Owners work a mower from a sealed panel on its sloping deck, under a lid and behind a handle that leave x ±81 and y −125 to 13 free. From the middle of the front deck bosses, 2.9 mm screws hold it at (±70, 0, 0) and (±70, −96, −10.6). The bosses are 8.2 mm across, with an O-ring round each screw; the deck lies 1.2 mm below them with a 1.8 mm foam seal, and is open over x ±62 and y −98 to 4. The display board's top is at z −4.8, with holes at (−30, −38), (52, −39), (50, −82) and (−39, −81); on it are a display at (2, −56), 15.5 mm high and showing 52 x 26 mm of its 55 x 29 mm glass, four 12.4 mm keys at 16.2 pitch along y −81, centred on x 2, and a USB socket at (41, −68). A 20 mm rocker goes at (−43, −62), lid magnets of 5 x 2 mm at (±26.5, −108) with tops at −3.8, and a 24 x 16 mm radio must be reachable from above; 20,000 a year, outdoors.

The display sets the height: its glass ends 15.5 mm above the board, so the face lies at z 10.7, flush with it, and one film can cover both. I mould the panel in ASA for the sun, with 2.5 mm walls.

A lower flange follows the deck's slope and carries the screws; the level face rises from it as a plateau. The foot ends 1.2 mm above the deck while the screw seats land on the bosses, so the foam is always squeezed by a third, however hard the screws are driven.

The board hangs from four pillars, 6.7 mm across at the root and 6.3 mm at the board, screwed from below, and keys and display come up through their windows. The radio lies in a pocket 10 mm deep in the face, under a small hatch. Its lead passes a slot in the pocket's floor, so the hatch has to seal too: round the pocket runs a seat for a gasket, 3.3 mm under the face. The magnets sit in blind 5.15 mm holes at the rear.

The part in CadQuery (millimetres):

```python
"""Panel. Sizes count from the mower's own zero, where the brief's datum lies at (0, 2, 248.8)."""

import math
from itertools import accumulate
import cadquery as cq


def both(*spots):
    """The spots on the right, then their mirror images on the left."""
    return [*spots, *((-x, *rest) for x, *rest in reversed(spots) if x)]


DRAFT = 1.0
SPINE_TOP = [(-135, 232.5), (15, 249), (135, 246), (175, 239), (320, 210), (440, 182)]
REAR_CATCHES = both((26.5, -106, 245))
PANEL = [(0, -118), (33, -116.5), (58, -113), (78.5, -97), (78.5, 13)]
PANEL_Z, PANEL_WALL, PANEL_LIFT = 259.5, 2.5, 1.2
PLATEAU = [(0, -95), (26, -94), (47, -92), (63, -84), (64, 9)]
HATCH_SEAL = (48, 27)
PANEL_SCREWS = both((70, -94), (70, 2))
HATCH_AT, HATCH_W, HATCH_L, HATCH_SCREW = (0, -11), 68, 29, 27.5
LCD_AT, LCD_W, LCD_L, LCD_LAP = (2, -54), 52, 26, 3  # the film laps over the glass and seals it
KEYS = [(2 + 16.2 * (k - 1.5), -79) for k in range(4)]
KEY_D = 12.4
ROCKER_AT = (-43, -60)
USB_AT = (41, -66)
DISPLAY_Z, DISPLAY_HOLES = 244, [(-30, -36), (52, -37), (50, -80), (-39, -79)]


def lean(height, degrees=DRAFT):
    """How far a drafted wall moves over that height."""
    return height * math.tan(math.radians(degrees))


def without(body, *tools):
    """The body with all the tools cut away."""
    for tool in tools:
        body = body.cut(tool)
    return body


def turned(profile, at):
    """An outline of (radius, z) revolved about the upright through at."""
    return (
        cq.Workplane("XZ")
        .polyline(profile)
        .close()
        .revolve(360, (0, 0, 0), (0, 1, 0))
        .translate((at[0], at[1], 0))
    )


def peg(at, d, z0, z1, draft=DRAFT):
    """A round stub or core pin, d across at z0, that narrows toward z1."""
    return turned([(0, z0), (d / 2, z0), (d / 2 - lean(abs(z1 - z0), draft), z1), (0, z1)], at)


def pad(at, w, l, z0, z1, r=1.0, draft=DRAFT):
    """A block with round corners, w by l at z0, that narrows toward z1."""
    less = lean(abs(z1 - z0), draft)
    wide = cq.Sketch().rect(w, l).vertices().fillet(r)
    narrow = cq.Sketch().rect(w - 2 * less, l - 2 * less).vertices().fillet(max(r - less, 0.3))
    return (
        cq.Workplane("XY", origin=(at[0], at[1], z0))
        .placeSketch(wide, narrow.moved(cq.Location(cq.Vector(0, 0, z1 - z0))))
        .loft(ruled=True)
    )


def sunk(net, depth, closed=True):
    """A net of points, each moved in by depth, square to the facets round it."""
    def moved(i, j):
        row, n = net[i], len(net[i])
        alongs = [row[k % n] - row[(k - 1) % n] for k in (j, j + 1) if closed or 0 < k < n]
        ups = [net[k][j] - net[k - 1][j] for k in (i, i + 1) if 0 < k < len(net)]
        normals = [a.cross(u).normalized() for a in alongs for u in ups]
        mean = sum(normals, cq.Vector()).normalized()
        return row[j] - mean * (depth * len(normals) / sum(mean.dot(m) for m in normals))
    return [[moved(i, j) for j in range(len(row))] for i, row in enumerate(net)] if depth else net


def toward(p, q, step):
    """A step from p toward q that stays short of halfway."""
    return p + (q - p).normalized() * min(step, 0.45 * (q - p).Length)


def faceted(rings, corners, inset, ease):
    """A body between two level rings, each given by its right half from the rear to the front.
    Rings are splines between their corners, which ease rounds. inset moves all side faces in."""
    given = [[cq.Vector(*p) for p in both(*ring)] for ring in rings]
    count = len(given[0])
    low, high = sunk(given, inset)
    net = [
        [p + (q - p) * ((ring[0].z - p.z) / (q.z - p.z)) for p, q in zip(low, high)]
        for ring in given
    ]
    marks = [k for k, (_, j) in enumerate(both(*((p[0], j) for j, p in enumerate(rings[0])))) if j in corners]
    spans = [[k % count for k in range(a, b + 1)] for a, b in zip(marks, [*marks[1:], marks[0] + count])]
    steps = [[0.0, *accumulate((given[1][b] - given[1][a]).Length for a, b in zip(span, span[1:]))] for span in spans]
    cut = max(ease - 0.6 * inset, 0.8)

    def wire(ring):
        runs = [[ring[k] for k in span] for span in spans]
        runs = [[toward(r[0], r[1], cut), *r[1:-1], toward(r[-1], r[-2], cut)] for r in runs]
        sides = [
            cq.Edge.makeSpline(r, parameters=s) if len(r) > 2 else cq.Edge.makeLine(*r)
            for r, s in zip(runs, steps)
        ]
        edges = []
        for k, span in enumerate(spans):
            following = runs[(k + 1) % len(runs)]
            edges += [sides[k], cq.Edge.makeBezier([runs[k][-1], ring[span[-1]], following[0]])]
        return cq.Wire.assembleEdges(edges)

    return cq.Workplane(obj=cq.Solid.makeLoft([wire(ring) for ring in net], True))


def level(ring, z, wider=0):
    """A ring laid level at z."""
    flat = [cq.Vector(x, y, z) for x, y in both(*ring)]
    moved = sunk([flat, [p + cq.Vector(0, 0, 1) for p in flat]], -wider)[0]
    return [(p.x if x else 0, p.y, z) for p, (x, _) in zip(moved, ring)]


def height(line, y):
    """The z of a line of (y, z) at y."""
    (a, p), (b, q) = next(span for span in zip(line, line[1:]) if y <= span[1][0])
    return p + (q - p) * (y - a) / (b - a)


def moved_down(line, depth):
    return [(p.x, p.z) for p in sunk([[cq.Vector(u, k, z) for u, z in line] for k in (0, 1)], depth, closed=False)[0]]


def under(line, depth=0, reach=320):
    """All that lies more than depth below a line of (y, z)."""
    line = moved_down(line, depth)
    return (
        cq.Workplane("YZ")
        .polyline([*line, (line[-1][0], -40), (line[0][0], -40)])
        .close()
        .extrude(reach, both=True)
    )


def pilot(at, d, z0, z1):
    """A cored hole for a thread-forming screw of diameter d, from its mouth at z0, with a lead-in."""
    r, way = 0.4 * d, math.copysign(1, z1 - z0)
    return turned([(0, z0 - way), (r + 0.4, z0 - way), (r + 0.4, z0), (r, z0 + 0.5 * way), (r - lean(abs(z1 - z0), 0.5), z1), (0, z1)], at)


def bore(at, d, z0, z1):
    return cq.Workplane("XY", origin=(at[0], at[1], z0)).circle(d / 2).extrude(z1 - z0)


def seat_z(at):
    """The top of the flat pad that the chassis offers to a screwed part there."""
    return round(height(SPINE_TOP, at[1]) + 1.2, 1)


def hatch_outline(wider):
    end_tab = [(9 + wider, HATCH_L / 2 - 1), (4 + wider, HATCH_L / 2 + 4 + wider), (-4 - wider, HATCH_L / 2 + 4 + wider), (-9 - wider, HATCH_L / 2 - 1)]
    side_tab = [(HATCH_W / 2 - 1, -7 - wider), (HATCH_W / 2 + 2 + wider, -3 - wider), (HATCH_W / 2 + 2 + wider, 3 + wider), (HATCH_W / 2 - 1, 7 + wider)]
    return (
        cq.Sketch()
        .rect(HATCH_W + 2 * wider, HATCH_L + 2 * wider)
        .vertices()
        .fillet(7 + wider)
        .reset()
        .polygon([*end_tab, end_tab[0]])
        .polygon([*end_tab, end_tab[0]], angle=180)
        .polygon([*side_tab, side_tab[0]])
        .clean()
    )


def panel_body(inset, radius=0):
    flange = faceted([level(PANEL, 225, 0.4), level(PANEL, 265, -0.4)], {2, 3, 4}, inset, ease=7).intersect(under(SPINE_TOP, inset - 8))
    slopes = [(x * 1.09, y - 13 if y < 0 else y + 1, 236) for x, y in PLATEAU]
    plateau = faceted([slopes, level(PLATEAU, PANEL_Z + 0.5)], {2, 3, 4}, inset, ease=5).intersect(
        cq.Workplane("XY", origin=(0, -50, 230)).box(180, 160, PANEL_Z - inset - 230, centered=(True, True, False))
    )
    if radius:
        flange, plateau = (step.faces(">Z").edges().fillet(radius) for step in (flange, plateau))
    body = flange.union(plateau)
    body = body.cut(pad(HATCH_AT, HATCH_W - 25 + 2 * inset, HATCH_L - 7 + 2 * inset, 265, PANEL_Z - 10 - inset, 2 + inset))
    if inset:
        body = body.cut(pad(HATCH_AT, HATCH_W + 8, HATCH_L + 5, 265, PANEL_Z - 5, 8))
        body = body.cut(pad(HATCH_AT, 17, HATCH_L + 14, 265, PANEL_Z - 4, 4))  # the floor under the hatch's tabs
    return body


def hatch_screws():
    return [(HATCH_AT[0] + x, HATCH_AT[1] + y) for x, y in both((HATCH_SCREW, 0))]


def panel_windows(wider):
    return (
        cq.Workplane("XY", origin=(0, 0, PANEL_Z - 6))
        .pushPoints([LCD_AT])
        .rect(LCD_W + wider, LCD_L + wider)
        .pushPoints([USB_AT])
        .rect(8, 15)  # USB type A plug
        .extrude(8)
        .edges("|Z")
        .fillet(1)
        .pushPoints(KEYS)
        .circle((KEY_D + 0.5) / 2)
        .pushPoints([ROCKER_AT])
        .circle(10.1)  # Ø20.2 cut-out of a round rocker
        .extrude(8)
    )


panel = panel_body(0)
for at in REAR_CATCHES:
    panel = panel.union(peg(at, 8.4, at[2] - 3.5, at[2]))

bosses = [peg(at, 12.6, 265, seat_z(at)) for at in PANEL_SCREWS]
bosses += [peg(at, 7, 265, DISPLAY_Z) for at in DISPLAY_HOLES]
bosses += [pad((x - math.copysign(2, x), y), 11.4, 7.4, 265, PANEL_Z - 13, 3) for x, y in hatch_screws()]
panel = panel.cut(without(panel_body(PANEL_WALL, PANEL_WALL / 2), *bosses))

panel = panel.cut(
    without(
        under(SPINE_TOP, -PANEL_LIFT),
        *(bore(at, 10, 230, 260) for at in DISPLAY_HOLES),
        pad(HATCH_AT, 66, 30, 240, 260),
        *(bore(at, 8.6, seat_z(at), 262) for at in PANEL_SCREWS),
    )
)

panel = without(
    panel,
    *(bore(at, 8.6, 225, seat_z(at)) for at in PANEL_SCREWS),
    pad(HATCH_AT, *(size + 0.5 for size in HATCH_SEAL), PANEL_Z - 1, PANEL_Z - 3.3, 4.2),
    *(peg(at, 8, 263, seat_z(at) + 2.5) for at in PANEL_SCREWS),
    *(bore(at, 3.3, 230, 262) for at in PANEL_SCREWS),
    cq.Workplane("XY", origin=(*HATCH_AT, PANEL_Z - 2)).placeSketch(hatch_outline(0.3)).extrude(4),
    *(pilot(at, 2.9, PANEL_Z - 2, PANEL_Z - 11.2) for at in hatch_screws()),
    *(pilot(at, 2.9, DISPLAY_Z, PANEL_Z - 2.5) for at in DISPLAY_HOLES),
    *(bore(at, 5.15, at[2] - 2, at[2] + 1) for at in REAR_CATCHES),
    pad((HATCH_AT[0] + 16.5, HATCH_AT[1]), 6, 12, 252, 244),
    panel_windows(LCD_LAP + 0.4),
)

result = panel
```
